- Job: the left runner of a charging column's plinth. It stands on the foundation and carries half of a column of up to 400 kg, 2 kN.
- Datum: the plinth's outer left face, the cabinet's front plane (y = 0) and the ground.
- Above: a 3 mm deck, underside at 94 mm, welded on.
- Two M12 foundation anchors, 47 mm inward, at y = 100 and 350. On the same axes, M12 bolts with loose nuts hold the cabinet down from above. A fitter must reach all of these from the left.
- A flat cover closes the outer face from y = -23 to 458, on M8 screws at y = 20 and 420, heights 15.5 and 70.5.
- The front cover's inner face runs obliquely, from y = -27 at 9 mm inward to y = -50 at 72 mm. The rear cover's lies at y = 458.
- Fork tines need the space beyond 80 mm inward.
- Outdoors, wet ground; 1,000 a year.

Anchors below and cabinet bolts above share two axes, so I want two flanges with a hand's room between them. A channel gives that: 72 wide, 94 high, open toward the middle, lasered and folded from 4 mm S235, then powder coated after welding.

The web forms the outer face. Two holes of 90 x 50 in it, level with the anchors, let a hand and spanner reach both nuts. What remains still carries 2,000 / ((481 - 180) x 4) = 1.7 N/mm² in plain compression. But the load comes down on the flange beside it and bends it. Taken at the bolts, 45 mm from the middle of the web's sheet, that makes 2,000 x 45 / (301 x 4² / 6) = 112 N/mm², about half of the 235 at which S235 yields, so it holds.

The 14 mm holes pass through both flanges and leave 1 mm each way for anchors that stand a little off. The cover's M8 threads are cut straight into the web, where 4 mm gives three turns, enough for a cover.

At the front the flanges are cut at 20 degrees to follow the cover, about 0.5 mm behind it. The web stops at y = -23, where the side cover ends.

The part in FreeCAD (millimetres):

```python
"""Left skid, drawn as the right one and mirrored.

x = 0 is the column's middle, so the plinth's outer left face lies at x = -357; y = 0 is the cabinet's front plane, z = 0 the ground.
"""

import FreeCAD as App
import Part
from FreeCAD import Vector
from math import cos, radians, tan

X, Y, Z = Vector(1, 0, 0), Vector(0, 1, 0), Vector(0, 0, 1)
HALF = 357
FACET_HALF = 225
FACET_ANGLE = 20
THIN, SKIN, THICK = 1.5, 2, 3  # sheet gauges
REBATE = 25  # the front's outer corners lie this far before y = 0
FACET_SLOPE = tan(radians(FACET_ANGLE))
FRONT = -REBATE - (HALF - FACET_HALF) * FACET_SLOPE
PLINTH = 97
PLINTH_FRONT, PLINTH_BACK = -23, 458
COVER_SCREW_Z = (15.5, 70.5)
SIDE_SCREW_Y = (20, 420)
SKID_WIDE = 72
SKID_T = 4
SKID_HIGH = PLINTH - THICK
FLOOR = PLINTH + THICK
ANCHOR_X, ANCHOR_Y = 310, (100, 350)


def facet_y(x, inset=0):
    """y of the three-faced front, or of a face that lies inset behind it."""
    if abs(x) <= FACET_HALF:
        return FRONT + inset
    return FRONT + (abs(x) - FACET_HALF) * FACET_SLOPE + inset / cos(radians(FACET_ANGLE))


def bar(x0, x1, z0, z1, radius):
    """A bar from front to back, its two long edges on the right rounded."""
    box = Part.makeBox(x1 - x0, PLINTH_BACK - FRONT, z1 - z0, Vector(x0, FRONT, z0))
    edges = [e for e in box.Edges if e.BoundBox.YLength > 1 and e.CenterOfMass.x > x1 - 0.01]
    return box.makeFillet(radius, edges)


def channel(x0, x1):
    """A skid's bent sheet, open to the left; the inside radius is one thickness."""
    outside = bar(x0, x1, 0, SKID_HIGH, 2 * SKID_T)
    inside = bar(x0, x1 - SKID_T, SKID_T, SKID_HIGH - SKID_T, SKID_T)
    return outside.cut(inside)


def hand_hole(y):
    wide, high, radius = 90, 50, 12
    corner = Vector(HALF - SKID_T, y - wide / 2, SKID_HIGH / 2 - high / 2)
    box = Part.makeBox(SKID_T, wide, high, corner)
    return box.makeFillet(radius, [e for e in box.Edges if e.BoundBox.XLength > 1])


def make_right_skid():
    inner, step = HALF - SKID_WIDE, HALF - 9
    plan = [(HALF, PLINTH_BACK), (inner, PLINTH_BACK), (inner, facet_y(inner, SKIN)), (step, facet_y(step, SKIN)), (step, PLINTH_FRONT), (HALF, PLINTH_FRONT)]
    outline = Part.makePolygon([Vector(x, y, 0) for x, y in plan + plan[:1]])
    skid = channel(inner, HALF).common(Part.Face(outline).extrude(Z * SKID_HIGH))

    # cabinet bolts above, M12 anchors below
    cuts = [Part.makeCylinder(14 / 2, FLOOR, Vector(ANCHOR_X, y, 0), Z) for y in ANCHOR_Y]
    cuts += [Part.makeCylinder(8 / 2, 10, Vector(HALF + THIN, y, z), -X) for y in SIDE_SCREW_Y for z in COVER_SCREW_Z]
    cuts += [hand_hole(y) for y in ANCHOR_Y]  # hand holes at the anchors
    return skid.cut(cuts).removeSplitter()


part = make_right_skid()

result = part.mirror(Vector(0, 0, 0), X)
Part.show(result)
```
